A robot's head nods on a small servo, held by a pair of these, one on each side. Dimensions are from the nodding axis and the servo's middle plane.

1. The servo's horn and its idler face outward, 24 mm from the middle plane. Each has a central M4 thread and four M2.5 threads on a 14 mm circle.
2. The plate that carries the head stands square to the link, its back 43 mm from the axis. It has M3 threads 18 mm from the middle plane, 7 mm to either side of the link's centre line.
3. The head weighs about 1 kg and nods 15 degrees each way. If it is blocked, the servo stalls at 3.4 N m, and only the horn's side takes that.
4. Both sides use the same part: 120 a year.

One face lies on the horn and the other on the head's plate, at right angles, so a single bend in a strip joins them. I use 3 mm 5052-H32 aluminium, which bends without cracking and keeps the head light.

The leg is 24 mm wide with a round end about the axis, enough for the 14 mm hole circle. Its inner face lies 24 mm from the middle. The foot turns inward, so both screws sit inside the fork.

Stall decides the foot: 3.4 N m over screws 14 mm apart is 243 N each, acting 7.5 mm from the leg's middle. With about 12 mm of width per screw that bends the foot to roughly 100 MPa, about half of yield.

The foot's holes come so close to the bend that they would be drawn oval, so they are drilled after bending. The rest is laser-cut.

The part in build123d (millimetres):

```python
"""Head link."""

import math
from build123d import *

FACE_Y = -43
SERVO = (30, 10, 10, 20, 19, 14)
HORN_FACE = 24
LINK_T, LINK_W, LINK_FOOT, LINK_HOLES = 3, 24, 14, ((7, 18), (-7, 18))
SIDE = Plane.XZ  # sketches on it are x, z; its normal points to -y, along the nodding axis


def circle(diameter, start=45, count=4):
    return [(diameter / 2 * math.cos(a), diameter / 2 * math.sin(a)) for a in (math.radians(start + 360 * k / count) for k in range(count))]


def bent(path, thickness, radius):
    """Side view of a bent strip: one face follows the path, the metal lies to its left."""
    points = [Vector(p) for p in path]
    ways = [(b - a).normalized() for a, b in zip(points, points[1:])]
    lefts = [Vector(-w.Y, w.X) for w in ways]
    other = [p + (a + b) * (thickness / (1 + a.dot(b))) for p, a, b in zip(points, [lefts[0], *lefts], [*lefts, lefts[-1]])]
    face = Face(Wire.make_polygon(points + other[::-1]))
    for p, q, a, b in zip(points[1:], other[1:], ways, ways[1:]):
        for corner, outside in ((p, a.cross(b).Z > 0), (q, a.cross(b).Z < 0)):
            face = face.fillet_2d(radius + thickness * outside, [face.vertices().sort_by_distance(corner)[0]])
    return face


def holes(spots, diameter):
    with BuildSketch() as sketch:
        with Locations(*spots):
            Circle(diameter / 2)
    return sketch.sketch


length = -FACE_Y
servo = SERVO

outer = HORN_FACE + LINK_T
with BuildPart() as leg:
    extrude(Plane.YZ.location * bent([(LINK_FOOT, -length), (outer, -length), (outer, 0)], LINK_T, LINK_T), amount=LINK_W / 2, both=True)
    with BuildSketch(SIDE.offset(-outer)):
        Circle(max(LINK_W / 2, servo[5] / 2 + 4))
    extrude(amount=LINK_T)
    with BuildSketch(SIDE.offset(-outer)):
        add([holes([(0, 0)], 4.5), holes(circle(servo[5]), 2.9)])
    extrude(amount=LINK_T, mode=Mode.SUBTRACT)
    extrude(Pos(0, 0, -length) * holes(LINK_HOLES, 3.4), amount=LINK_T, mode=Mode.SUBTRACT)

result = leg.part
```
